- Decorative cap on the rear half of a robot's crown. It completes a round, two-step crest whose front half sits on the front skin.
- Datum: centre of the head, a ball of outside radius 162 mm; heights are measured from its surface.
- Front half, at the joint: lower step out to radius 74 mm, 2.2 mm high; upper step out to radius 58 mm, 5.5 mm high.
- The joint lies over the seam between the head's skins. The rear skin comes off for service and must take this cap with it.
- White, smooth, touched by hands, indoors. No other load.
- Quantity: 200 a year.

The cap has to match its front half to the eye, and its surface matters more than its strength. I print it in resin, then sand it and paint it white.

It continues the front half's two steps round the back as a half disc. The upper step falls to the lower one over an 8 mm radius, and the outer edge ends in a 3 mm one, so no sharp edge meets a hand.

The underside follows the ball 0.1 mm above its surface, for a thin bond to the rear skin only. The flat front face stops 0.25 mm short of the seam's plane, so the cap leaves with the skin and does not rub on its neighbour.

It is solid. At 5.4 mm in the middle and about 2 mm on the lower step, hollowing would save little and could show through the paint.

The part in OpenSCAD (millimetres):

```openscad
// Rear crest.

$fn = 200;

SEAM = 0.25;  // each shell ends so far from its parting
GLUE = 0.2;
HEAD_R = 162;
CREST = [[74, 2.2], [58, 5.5]];  // radius and height of its two steps
SAG = 0.008;  // of the facets along the profile's arcs

foot_r = CREST[0][0];
foot_h = CREST[0][1];
top_r = CREST[1][0];
top_h = CREST[1][1];

function on_ball(r, height) = [r, sqrt(pow(HEAD_R + height, 2) - r * r)];

// Points of the short arc from a up to, but without, b.
// It bulges to the left of its way for r > 0, to the right for r < 0.
function arc(a, b, r) =
    let (
        d = b - a,
        l = norm(d),
        c = (a + b) / 2 - sign(r) * sqrt(r * r - l * l / 4) * [-d[1], d[0]] / l,
        start = atan2(a[1] - c[1], a[0] - c[0]),
        sweep = -2 * asin(l / 2 / r),
        n = ceil(abs(sweep) / (2 * acos(1 - SAG / abs(r))))
    )
    [for (i = [0 : n - 1])
        i == 0 ? a : c + abs(r) * [cos(start + sweep * i / n), sin(start + sweep * i / n)]];

module profile() {
    polygon(concat(
        arc(on_ball(0, top_h), on_ball(top_r - 6, top_h), HEAD_R + top_h),
        arc(on_ball(top_r - 6, top_h), on_ball(top_r, foot_h), 8),
        arc(on_ball(top_r, foot_h), on_ball(foot_r - 2, foot_h), HEAD_R + foot_h),
        arc(on_ball(foot_r - 2, foot_h), on_ball(foot_r, GLUE / 2), 3),
        arc(on_ball(foot_r, GLUE / 2), on_ball(0, GLUE / 2), -HEAD_R - GLUE / 2),
        [on_ball(0, GLUE / 2)]
    ));
}

module crest() {
    intersection() {
        rotate_extrude(angle = 180) profile();
        translate([-foot_r - 10, SEAM, 0])
            cube([2 * foot_r + 20, foot_r + 10, HEAD_R + top_h + 10]);
    }
}

crest();
```
